Two cable outlets stand on the flat top of a motor body, and each needs a seal underneath.

Everything is centred on the outlet's axis. The outlet's base is 25.7 mm square, held by four M3 screws at the corners of a 19.8 mm square. The wires drop through a 15 mm hole in the body, lined by a nylon bush. The bush's head is 18 mm across and 1.3 mm thick. It lies between body and base, and sets the distance between them.

The seal must keep out wood dust, splashed water and gear grease to IP55, on a painted top at up to 90 °C. With two outlets on each of 3,000 motors, we need 6,000 a year.

The gap is 1.3 mm, so I take 1.6 mm sheet: the screws squeeze it by 0.3 mm, about a fifth, until the base meets the bush's head. NBR stands the grease and the warmth, and one stroke of a steel-rule die cuts the whole outline.

The middle hole is 18.5 mm, which leaves 0.25 mm round the bush's head, so rubber can't get on top of it and spoil the stop. Between that hole and each 3.2 mm screw hole there remain about 3 mm of rubber to seal.

Outside, the gasket is 26.4 mm square with 1 mm corners. It shows 0.35 mm past the base all round, so an assembler can see that it lies straight.

CAD program (FreeCAD, mm):

```python
"""Outlet gasket."""

import FreeCAD as App
import Part
from FreeCAD import Vector

OUTLET_PITCH = 19.8
OUTLET_HOLE = 3.2
GASKET_T = 1.6
GASKET_SIDE = 26.4
GASKET_HOLE = 18.5


def four(x, y):
    return [(x, y), (-x, y), (-x, -y), (x, -y)]


OUTLET_SCREWS = four(OUTLET_PITCH / 2, OUTLET_PITCH / 2)

plate = Part.makeBox(GASKET_SIDE, GASKET_SIDE, GASKET_T,
                     Vector(-GASKET_SIDE / 2, -GASKET_SIDE / 2, 0))
corners = [e for e in plate.Edges if abs(e.Length - GASKET_T) < 1e-6]
plate = plate.makeFillet(1, corners)

holes = [Part.makeCylinder(GASKET_HOLE / 2, GASKET_T + 2, Vector(0, 0, -1))]
for x, y in OUTLET_SCREWS:
    holes.append(Part.makeCylinder(OUTLET_HOLE / 2, GASKET_T + 2, Vector(x, y, -1)))

result = plate.cut(holes)
Part.show(result)
```
